Lying on an inversion table, the user pulls on a handle at each side to come back upright. Measured from the pivot axis and the centre line of the 40 mm deep rear leg, the handle is welded to a flat steel face 23 mm in front of that line, 37 mm wide over its rounded edges and 71 to 145 mm below the pivot; it must pass round the 38 mm pivot housing and offer a long grip behind the leg, from about pivot height to 300 mm below it. A 4 mm thick foam sleeve covers it from the free end, the pull is 300 N anywhere along the sleeve in the plane of the leg, and 40,000 a year are needed for dry rooms.

One bent tube can start in front of the leg, loop over the pivot and come down behind. I use 25 x 2.5 mm tube in S355.

The worst pull is at the tail, 598 mm from the top of the loop: 300 N × 0.598 m / 906 mm³ = 198 MPa.

The root leaves the bracket face at 50°, which gives a long weld, and turns upward at a 50 mm radius, two diameters. A half circle of 125 mm radius carries the tube over the pivot. With its sleeve on, the tube clears the pivot housing by about 12 mm, just where the front run enters the half circle.

Behind the leg is a 320 mm straight grip, 201 mm from the leg's centre line. The tail then turns back in towards the leg.

The root is milled flat after bending. Two 6.6 mm cross holes hold the tube for that cut. They lie on the neutral axis for a pull in the handle's plane, and the sleeve hides them.

The model, in FreeCAD:

```python
"""Handle."""

import math

import FreeCAD as App
import Part
from FreeCAD import Vector

M6_HOLE = 6.6
LEG_D = 40
BRACKET_T = 3
WEB_X = LEG_D / 2 + BRACKET_T
HANDLE_D = 25
HANDLE_WALL = 2.5
ROOT_AT = 110
ROOT_ANGLE = 50
ROOT_R = 50
ROOT_L = 10
ROOT_STOCK = 30
BOW_R = 125
HANDLE_BOW = [55, (180, BOW_R), 320, (60, BOW_R), 90]


def polar(length, angle):
    """A vector in XY from its length and its angle in degrees."""
    way = math.radians(angle)
    return Vector(length * math.cos(way), length * math.sin(way), 0)


def bent_line(steps, start=Vector(0, 0, 0), heading=0):
    """A centre line in XY: a number is a straight, (angle, radius) a bend to the left."""
    edges = []
    for step in steps:
        if isinstance(step, tuple):
            angle, radius = step
            half_chord = 2 * radius * math.sin(math.radians(angle / 4))
            chord = 2 * radius * math.sin(math.radians(angle / 2))
            middle = start + polar(half_chord, heading + angle / 4)
            end = start + polar(chord, heading + angle / 2)
            edges.append(Part.Arc(start, middle, end).toShape())
            heading += angle
        else:
            end = start + polar(step, heading)
            edges.append(Part.LineSegment(start, end).toShape())
        start = end
    return Part.Wire(edges)


HANDLE_WAY = polar(1, 90 - ROOT_ANGLE)
HANDLE_START = Vector(WEB_X - ROOT_STOCK * HANDLE_WAY.x, -ROOT_AT - ROOT_STOCK * HANDLE_WAY.y, 0)
HANDLE_STEPS = [ROOT_STOCK + ROOT_L, (ROOT_ANGLE, ROOT_R), *HANDLE_BOW]
HANDLE_PATH = bent_line(HANDLE_STEPS, HANDLE_START, 90 - ROOT_ANGLE)
FIXING_HOLES = [e.CenterOfMass for e in HANDLE_PATH.Edges if e.BoundBox.XLength < 0.001]  # hold the tube for its mitre; on the neutral axis, under the sleeve


def bent_rod(radius):
    """A solid round rod along the handle's centre line."""
    profile = Part.Wire([Part.makeCircle(radius, HANDLE_START, HANDLE_WAY)])
    return HANDLE_PATH.makePipeShell([profile], True, False)


handle = bent_rod(HANDLE_D / 2).cut(bent_rod(HANDLE_D / 2 - HANDLE_WALL))
handle = handle.cut(
    Part.makeBox(
        2 * ROOT_STOCK,
        4 * ROOT_STOCK,
        2 * HANDLE_D,
        Vector(WEB_X - 2 * ROOT_STOCK, -ROOT_AT - 2 * ROOT_STOCK, -HANDLE_D),
    )
)
for p in FIXING_HOLES:
    handle = handle.cut(Part.makeCylinder(M6_HOLE / 2, 2 * HANDLE_D, Vector(p.x, p.y, -HANDLE_D)))

result = handle
Part.show(result)
```
